- This part hangs a spray nozzle under a drone's motor mount, through a rubber coupling that gives when the nozzle hits something.
- Datum: centre of the mount's flat underside, z up.
- Mount: M4 threads at x = ±21, y = 7.
- Coupling: rubber tube 28 mm outside, 21.2 mm bore, 46 mm long, top end at z = −17. A 7 mm wide ear clamp sits 8 mm below that end.
- The nozzle's stalk, 22 mm outside, fills the coupling's lower part up to z = −43.
- A nylon hose liner, 15.9 mm outside, is bonded in and passes up into the mount.
- Hanging mass 0.4 kg, with knocks from crops and landings.
- Farm chemicals; 2,000 a year.

Everything but the two screw holes is round, so I turn it from 6061 bar, spigot outward, drill the holes in a jig and anodise it.

The spigot is 22 mm across, like the stalk, so the 21.2 mm coupling grips both alike. It runs 20 mm from a shoulder at z = −17 to z = −37. That leaves 6 mm of free rubber above the stalk, which is where the nozzle can bend away. A 1 mm chamfer starts the rubber.

The bore is 16 mm for the bonded liner and leaves a 3 mm wall in the spigot. The plate is 56 mm across and 5 mm thick. The screws sit 22 mm from the axis, and the cone between plate and shoulder starts at 34 mm diameter, so a 7.6 mm screw head still has 1.3 mm beside it.

The part in CadQuery (millimetres):

```python
"""Nozzle flange."""

import cadquery as cq

CLEAR = {3: 3.4, 4: 4.5, 5: 5.5, 6: 6.6, 8: 9}  # ISO 273 clearance holes
POD_BOTTOM = -40
DROP_D = 16
FLANGE_D, FLANGE_T, FLANGE_HOLES = 56, 5, [(-21, 7), (21, 7)]
COUPLING_D = 28
COUPLING_TOP = -57
STALK_D = 22

FLANGE_CONE_D, FLANGE_SPIGOT = 34, 20

shoulder = COUPLING_TOP - POD_BOTTOM
end, spigot = shoulder - FLANGE_SPIGOT, STALK_D / 2
flange = (
    cq.Workplane("XZ")
    .polyline([
        (DROP_D / 2, 0),
        (DROP_D / 2, end),
        (spigot - 1, end),
        (spigot, end + 1),
        (spigot, shoulder),
        (COUPLING_D / 2, shoulder),
        (FLANGE_CONE_D / 2, -FLANGE_T),
        (FLANGE_D / 2, -FLANGE_T),
        (FLANGE_D / 2, 0),
    ])
    .close()
    .revolve(360, (0, 0, 0), (0, 1, 0))
    .copyWorkplane(cq.Workplane("XY"))
    .pushPoints(FLANGE_HOLES)
    .hole(CLEAR[4], FLANGE_T)
)

result = flange
```
